This front leg of an indoor step stool's right side frame runs from the floor to the top step's underside, 470 mm up, leaning 12° rearward in a frame that leans 4.5° inward; 20,000 are needed a year. Along its centre line from the middle of the foot, 7.8 mm thick, 24 mm long tenons of 20 mm thick rails enter the rear edge squarely at 27 mm (27.8 mm wide), 133 mm (27.8 mm) and 464 mm (17.8 mm), and a cross rail's 37.8 x 7.8 x 15 mm tenon enters the inner face at 144 mm, 11 mm ahead of the line. At 192 mm a level 10 mm pivot sleeve passes through to a flush bolt head, 13 mm wide and 2.5 mm high, and a block inside sits on two 6 x 25 mm dowels, 16 mm either side; the leg takes 1,200 N lengthwise and 53 N·m from the cross rail.

Seven joints in one slim bar make this a question of where wood is left. I use laminated bamboo, 45 x 20 mm, sawn at compound angles, then routed and bored in a jig, which pays at this volume.

The rail mortises are 25 mm deep, 1 mm more than the tenons. The cross rail's mortise is 16 mm deep, which leaves 4 mm to the outer face and about 4.5 mm to the middle rail's mortise. Even if all 53 N·m bent the leg there, the stress would be about 22 MPa against some 85 MPa.

The pivot hole is 10.5 mm, so the sleeve passes with clearance. A recess 14 mm wide and 3 mm deep sinks the bolt head. Dowel holes are 6.1 mm wide and 13 mm deep. The outer edges have a 4 mm radius for the hand. About 8 mm of wood remains beyond the end mortises, the likeliest place to split.

The part in CadQuery (millimetres):

```python
"""Front leg right."""

from math import cos, radians, tan
import cadquery as cq

WIDTH, DEPTH, HEIGHT = 455, 390, 490
STOCK_T = 20  # thickness of legs and rails
LEG_W = 45
LEAN, SPLAY = 12, 4.5  # the legs lean toward each other, the side frames inward
OUTER_R = 4
INNER_R = 1
TREAD_T = 20
MIDDLE_H = 45
TOP_H = 35
MIDDLE_AT = 103  # lower edge of the middle rail
FRONT_CROSS_H = 45
FRONT_RAIL_DROP = 26  # its upper edge below the pivot
TENON_T, MORTISE_EXTRA = 8, 1
LONG_TENON = 24
SHORT_TENON = 15
RAIL_TENON_W = 28
TOP_TENON_W = 18
FRONT_TENON_W = 38
BOTTOM_TENON_AT = 22
TOP_TENON_AT = 13
FRONT_TENON_AHEAD = 11  # of the leg's centre line, clear of the middle rail's mortise
DOWEL_HOLE, DOWEL_DEPTH = 6.1, 13
BLOCK_DOWEL_PITCH = 32
PIVOT_Z = 187
RECESS_D, RECESS_DEPTH = 14, 3
PIVOT_HOLE = 10.5
TOP_UNDER = HEIGHT - TREAD_T
FRAME_H = TOP_UNDER / cos(radians(SPLAY))
FOOT_X = DEPTH / 2 - LEG_W / 2 / cos(radians(LEAN))
FOOT_Y = WIDTH / 2 - STOCK_T / 2 / cos(radians(SPLAY))
PIVOT_X = -FOOT_X + PIVOT_Z / cos(radians(SPLAY)) * tan(radians(LEAN))  # on the leg's centre line
LEG_OUTER_Y = WIDTH / 2 - PIVOT_Z * tan(radians(SPLAY))  # at the pivot
HEAD_Y = LEG_OUTER_Y - RECESS_DEPTH
FRAME = cq.Location((0, -FOOT_Y, 0), (1, 0, 0), 90 - SPLAY)
LEG_IN_FRAME = cq.Location((-FOOT_X, 0, 0), (0, 0, 1), 90 - LEAN)
LEANING = cq.Location((PIVOT_X, 0, PIVOT_Z), (0, 1, 0), LEAN)  # on the pivot axis, with z up the front legs

place = FRAME * LEG_IN_FRAME


def on_inner_face(x, z):
    """The point of the leg's inner face at x and height z in the stool, in the leg's coordinates."""
    y = WIDTH / 2 - z * tan(radians(SPLAY)) - STOCK_T / cos(radians(SPLAY))
    return (place.inverse * cq.Location((x, -y, z))).toTuple()[0]


def edge_mortise(height, width):
    """A mortise in the inner edge of the leg, at a height above its foot."""
    along = height / cos(radians(LEAN)) + LEG_W / 2 * tan(radians(LEAN))
    return (
        cq.Workplane("XZ", origin=(along, -LEG_W / 2, 0))
        .slot2D(width, TENON_T)
        .extrude(-(LONG_TENON + MORTISE_EXTRA))
    )


# cut level at the floor and under the top tread
room = cq.Workplane("XY").box(3 * HEIGHT, 3 * HEIGHT, TOP_UNDER, centered=(True, True, False))
bar = (
    cq.Workplane("XY")
    .box(3 * HEIGHT, LEG_W, STOCK_T)
    .intersect(room.val().moved(place.inverse))
)
bar = bar.faces(">Y").edges("not >X").fillet(OUTER_R)
bar = bar.faces("<Y").edges("|X").fillet(INNER_R)

for height, width in (
    (BOTTOM_TENON_AT, RAIL_TENON_W),
    (MIDDLE_AT + MIDDLE_H / 2, RAIL_TENON_W),
    (FRAME_H - TOP_H + TOP_TENON_AT, TOP_TENON_W),
):
    bar = bar.cut(edge_mortise(height, width))

# mortise for the front cross rail
cross_x, _, cross_z = (
    LEANING * cq.Location((-FRONT_TENON_AHEAD, 0, -FRONT_RAIL_DROP - FRONT_CROSS_H / 2))
).toTuple()[0]
bar = bar.cut(
    cq.Workplane("XY", origin=on_inner_face(cross_x, cross_z))
    .slot2D(FRONT_TENON_W, TENON_T)
    .extrude(SHORT_TENON + MORTISE_EXTRA)
)

# dowel holes for the pivot block
bar = bar.cut(
    cq.Workplane("XY", origin=on_inner_face(PIVOT_X, PIVOT_Z))
    .rarray(BLOCK_DOWEL_PITCH, 1, 2, 1)
    .circle(DOWEL_HOLE / 2)
    .extrude(DOWEL_DEPTH, both=True)
)

# pivot hole, with a recess for the head on the outside
for diameter, depth in ((RECESS_D, STOCK_T), (PIVOT_HOLE, -STOCK_T)):
    pivot = (
        cq.Workplane("XZ", origin=(PIVOT_X, -HEAD_Y, PIVOT_Z))
        .circle(diameter / 2)
        .extrude(depth)
    )
    bar = bar.cut(pivot.val().moved(place.inverse))

result = bar
```
